Photoelectric sensors look out through windows in the side of a machine's base to see whether a pallet stands there. Each window is a raw cut opening of 80 x 48 mm in a 4 mm steel wall, and needs a frame on the outside that covers its edges. Measured from the window's centre, M4 screws pass the wall at 46 mm to each side and 20 mm up and down; they also hold the sensor's bracket on the inside. The sensor's face is 38 x 25 mm and lies 10 mm behind the wall's outer face. Pallets are pushed up close, so the frame must stand out as little as possible. Dust and splashes from washing reach it. Quantity: 1200 a year.

A flat frame does the job, laser-cut from 2 mm DC01 sheet, tumbled to take off the sharp edges and powder-coated. At 2 mm it stays flat between its screws and hardly stands out from the wall.

The outline is 106 x 56 mm. It covers the raw opening by 13 mm at the sides, where the screws are, and by 4 mm above and below. The inner window is 70 x 34 mm, smaller than the wall's on every side, so the cut edge behind is hidden. It still leaves 16 mm beside the sensor's face and 4.5 mm above and below it, which keeps the light beam free.

Four 4.5 mm holes take the M4 screws that already pass the wall. One set of screws thus clamps frame, wall and bracket together.

The part in CadQuery (millimetres):

```python
"""Sensor bezel."""

import cadquery as cq

CLEAR = {2.5: 2.9, 3: 3.4, 4: 4.5, 5: 5.5, 6: 6.6, 8: 9, 10: 11, 12: 13.5}
WINDOW = (80, 48)
BEZEL, BEZEL_WINDOW = (106, 56, 2), (70, 34)
BRACKET_SCREWS = (44, 40)

WINDOW_SCREWS = (WINDOW[0] + 2 * 6, BRACKET_SCREWS[1])

window = (
    cq.Workplane("XY")
    .rect(*BEZEL_WINDOW)
    .extrude(BEZEL[2])
    .edges("|Z")
    .fillet(3)
)

bezel = (
    cq.Workplane("XY")
    .rect(*BEZEL[:2])
    .extrude(BEZEL[2])
    .edges("|Z")
    .fillet(3)
    .cut(window)
    .faces(">Z")
    .workplane(origin=(0, 0, BEZEL[2]))
    .rect(*WINDOW_SCREWS, forConstruction=True)
    .vertices()
    .hole(CLEAR[4])
)

result = bezel
```
